On top of a small satellite, a safety pin is screwed in by hand on the ground and taken out before flight. This part fills the pocket around the pin and gives its steel head a seat. The pocket is 46 mm wide, 19 mm long and 5 mm deep, open at the rear face of the deck that it is cut in, with 2.2 mm radii in its two inner corners. A 2 mm end plate lies against that face and covers the lowest 1.5 mm of the opening. Measured from the pocket's left end and from the deck's rear face, M2 threads lie in its floor at (5, 15.5) and (19, 15.5), and the M5 pin at (35, 13). The pin's head is 9.5 mm across, and must stop 3 mm above the pocket's floor to press a switch by the right amount. Nothing that stays aboard may stand above the pocket's edge. Two are needed a year.

The pin's head sets the main size: the floor of the block is 3 mm thick, so the head stops where the switch needs it. I mill it from PEEK, because a steel head turned by hand slides on it and doesn't scrape a metal face. Acetal would slide as well, but the block stays aboard on the side that faces the Sun, where ultraviolet light and radiation make acetal brittle.

The block is 45.8 mm wide and 18.9 mm long, which leaves 0.1 mm of play at each side and at the inner end, with the pocket's own 2.2 mm corner radius. Along the open rear edge I leave a rim 2.5 mm wide at the full 5 mm height, which closes the pocket's end. In front of the rim the top is 2 mm lower, so button heads 1.1 mm high stay below the deck's surface. The two screw holes are 2.2 mm, and the pin passes through 5.2 mm, so the thread below guides it and not the plastic.

The model, in FreeCAD:

```python
"""Service block, in the satellite's coordinates.

The pocket's left end is at x = -7, the deck's rear face at y = 161 and its top surface at z = 58.
"""

import FreeCAD as App
import Part
from FreeCAD import Vector

HALF = 50
PLAY = 0.1
REAR = 161
TOP = 58
BLOCK_X, BLOCK_L, BLOCK_T, BLOCK_SINK, BLOCK_RIM, BLOCK_CORNER = (-7, 39), 19, 5, 2, 2.5, 2.2
BLOCK_SCREWS = ((-2, 145.5), (12, 145.5))
FLIGHT_PIN_AT = (28, 148)
SWITCH_THREAD = 5
BLOCK_FLOOR = TOP - BLOCK_SINK


def hole(d, depth, at):
    x, y = at
    return Part.makeCylinder(d / 2, depth, Vector(x, y, TOP - depth))


def block(xs, ys, zs):
    """A box between two values on each axis."""
    return Part.makeBox(xs[1] - xs[0], ys[1] - ys[0], zs[1] - zs[0], Vector(xs[0], ys[0], zs[0]))


front = REAR - BLOCK_L + PLAY
service = block((BLOCK_X[0] + PLAY, BLOCK_X[1] - PLAY), (front, REAR), (TOP - BLOCK_T, TOP))
corners = [
    e for e in service.Edges
    if abs(e.CenterOfMass.y - front) < 1e-3 and abs(e.CenterOfMass.z - (TOP - BLOCK_T / 2)) < 1e-3
]
service = service.makeFillet(BLOCK_CORNER, corners)
service = service.cut(block((-HALF, HALF), (REAR - BLOCK_L, REAR - BLOCK_RIM), (BLOCK_FLOOR, TOP)))
for at in BLOCK_SCREWS:
    service = service.cut(hole(2.2, BLOCK_T, at))
service = service.cut(hole(SWITCH_THREAD + 0.2, BLOCK_T, FLIGHT_PIN_AT))

result = service
Part.show(result)
```
